- Carries two rope sheaves side by side over a jib's elbow, and swivels with the rope.
- Datum: the top face of the spindle flange that carries it. The flange is 52 mm across and 5 mm thick, with a 15.96 mm pilot 5 mm high and four M4 threads on a 42 mm circle.
- Below the flange is a fixed pin head, 54 mm across. A fixed plate lies 10.5 mm below the datum.
- Sheaves: 66 mm across their rims, centred 33.5 mm either side of the axis. Their bearing stacks stand 5.5 mm above the datum. Each is 18 mm high, with the sheave at mid-height, on a foot 16.5 mm across with a 12.2 mm bore.
- Each sheave turns on a hollow 11.98 mm axle that reaches 4 mm lower than its stack. An M6 screw comes down through it and also holds a 160 mm cap.
- A slack rope must not fall off below the sheaves.
- Load: up to 1.64 kN sideways on one sheave, 2.6 kN in a snag.
- 150 a year.

Everything centres on the spindle, so the disc is turned, from a slice of 6061-T6 bar. Aluminium keeps weight off the jib and takes the M6 threads directly.

It is 160 mm across. The sheaves reach 66.5 mm from the axis, so a 13.5 mm ledge remains to catch a slack rope.

The disc is 15 mm thick. A recess of 55 mm, 9.5 mm deep, swallows the flange and clears the pin head, which leaves a 5.5 mm web on the flange and 1 mm over the fixed plate. A 16 mm bore centres it on the pilot, and four countersunk screws hold it.

Each axle stands in a 12 mm seat, 4 mm deep, so the seat and not the screw takes the side load: 1,640 N / (12 × 4) = 34 MPa, or 54 MPa in a snag. But the rope pulls 9 mm above the disc, and so shallow a seat cannot hold the tilt: 1,640 N × 9 mm = 15 N m, or 23 N m in a snag. The screw's clamp on the stack does. To keep the foot from lifting in a snag it needs 7.3 kN, so the M6 is tightened to 10 N m, which gives about 8 kN. Below the seat, 11 mm of M6 thread remains. The underside tapers to 104 mm.

CAD program (CadQuery, mm):

```python
"""Pulley disc. z = 0 is its underside, 9.5 mm below the datum."""

import cadquery as cq

LINK_Z = 2435
ELBOW_HUB_H = 124
ELBOW_HUB_Z = LINK_Z - ELBOW_HUB_H / 2
FORK_T = 12
FORK_GAP = 2
TOP_FORK_Z = ELBOW_HUB_Z + ELBOW_HUB_H + FORK_GAP
FORK_TOP = TOP_FORK_Z + FORK_T
PIN_HEAD_D = 54
PIN_HEAD_T = 4
DISC_D, DISC_H, DISC_Z = 160, 15, FORK_TOP + 1
JOURNAL_D = 16
SLIDE_T = 1.5
JOURNAL_Z = FORK_TOP + PIN_HEAD_T + SLIDE_T
JOURNAL_FLANGE_T = 5
DISC_CIRCLE = 42
SHEAVE_BEARING_BORE = 12
TWIN_Y = 33.5
AXLE_SUNK = 4

TWINS = [(0, TWIN_Y), (0, -TWIN_Y)]
DISC_OUTSIDE = [(52, 0), (DISC_D / 2 - 0.5, DISC_H - 8), (DISC_D / 2, DISC_H - 7.5), (DISC_D / 2, DISC_H - 1), (DISC_D / 2 - 1, DISC_H)]
WEB_Z = JOURNAL_Z + JOURNAL_FLANGE_T - DISC_Z
DISC_INSIDE = [(PIN_HEAD_D / 2 + 0.5, 0), (PIN_HEAD_D / 2 + 0.5, WEB_Z), (JOURNAL_D / 2 + 0.5, WEB_Z), (JOURNAL_D / 2, WEB_Z + 0.5), (JOURNAL_D / 2, DISC_H)]

result = (
    cq.Workplane("XZ")
    .polyline([*DISC_OUTSIDE, *DISC_INSIDE[::-1]])
    .close()
    .revolve(360, (0, 0), (0, 1))
    .faces(">Z")
    .workplane(origin=(0, 0, DISC_H))
    .pushPoints(TWINS)
    .cboreHole(6, SHEAVE_BEARING_BORE, AXLE_SUNK)
    .faces(">Z")
    .workplane(origin=(0, 0, DISC_H))
    .polarArray(DISC_CIRCLE / 2, 45, 360, 4)
    .cskHole(4.5, 9, 90)
)
```
